- What it does: shrouds the impeller of a small water jet and leads water into it from the chamber all round.
- Datum: the jet's exit plane, x forward along the shaft.
- Impeller: 90 mm in diameter, blades from x = 37 to 47, at 6,000 rpm. It must not touch, yet little water may leak past its tips.
- Nozzle: bore 91.5 mm, its spigot ends at x = 23.4.
- Housing: a flange from x = 22 to 25, whose bore centres 96.3 mm. Its wall leaves 114 mm of diameter at x = 62.
- Four tapping screws, 2.9 mm, come from aft on a 104 circle and reach x = 32.6. They clamp flange, nozzle and duct together.
- Flow 14 litres/s, pressure 0.4 bar, sea water.
- Quantity: 1,600 a year.

Tip clearance governs this part. The bore starts at 91.5 mm to meet the nozzle and opens by 0.6° of draft, which leaves 0.9 to 1 mm round the blades. Glass-filled nylon holds that bore better than an unfilled plastic would, and the volume suits an injection mould.

Water comes from the sides and must turn into the bore, so the mouth is a bell of 10.5 mm radius. Its lip is 113 mm across, nearly all that the housing allows. The wall is 2.4 mm throughout, bell included.

The foot passes into the flange's bore, where it is centred. Four bosses stand on the flange's forward face at x = 25. Their 2.3 mm pilot holes are 9 mm deep and take 7.6 mm of screw. Core and cavity part at the bell's lip and draw along the axis, so no slides are needed.

The part in build123d (millimetres):

```python
"""Duct. Bell-mouthed shroud round the impeller; its bosses take the nozzle's screws through the housing's flange. The brief's x is z here, from the same exit plane."""

import math
from build123d import *

DRAFT = math.tan(math.radians(0.6))
RING_L = 22  # where the nozzle meets the housing's flange
TAIL_FLANGE_T = 3
TAIL_PCD, TAIL_SCREWS = 104, 4
DUCT_D, DUCT_WALL = 91.5, 2.4
BELL_X, BELL_R = 52, 10.5
DUCT_BOSS_D = 6.4
POST_H = 9
PILOT_HOLE_D = 2.3
ON_FLOOR = (Align.CENTER, Align.CENTER, Align.MIN)


def duct_section(inset, to_axis=False):
    """The duct's wall from inset under its bore to its outside, or all that lies within that inset."""
    foot, throat = RING_L + TAIL_FLANGE_T / 2 + 0.1, DUCT_D / 2 + (BELL_X - RING_L) * DRAFT
    lip = throat + BELL_R
    with BuildSketch(Plane.XZ) as section:
        with BuildLine():
            ends = []
            for wall in (inset,) if to_axis else (inset, DUCT_WALL):
                ends.append(((DUCT_D / 2 + wall, foot), (lip, BELL_X + BELL_R - wall)))
                Line(ends[-1][0], (throat + wall, BELL_X))
                RadiusArc((throat + wall, BELL_X), ends[-1][1], BELL_R - wall)
            if to_axis:
                Polyline(ends[0][0], (0, foot), (0, ends[0][1][1]), ends[0][1])
            else:
                for pair in zip(*ends):
                    Line(*pair)
        make_face()
    return section.sketch


seat, top = RING_L + TAIL_FLANGE_T, BELL_X + BELL_R
with BuildPart() as duct:
    with BuildSketch(Plane.XY.offset(seat)):
        with PolarLocations(TAIL_PCD / 2 - DUCT_BOSS_D / 2, TAIL_SCREWS, 45):
            SlotCenterToCenter(DUCT_BOSS_D, DUCT_BOSS_D)
    extrude(amount=top - DUCT_WALL - seat, taper=-0.6)
    revolve(duct_section(DUCT_WALL / 2, True), Axis.Z, mode=Mode.SUBTRACT)
    revolve(duct_section(0), Axis.Z)
    with Locations((0, 0, seat)), PolarLocations(TAIL_PCD / 2, TAIL_SCREWS, 45):
        Cylinder(PILOT_HOLE_D / 2, POST_H, align=ON_FLOOR, mode=Mode.SUBTRACT)
        with Locations((0, 0, POST_H)):
            Cone(1.75, 1.75 + (top - seat) * DRAFT, top - seat, align=ON_FLOOR, mode=Mode.SUBTRACT)

result = duct.part
```
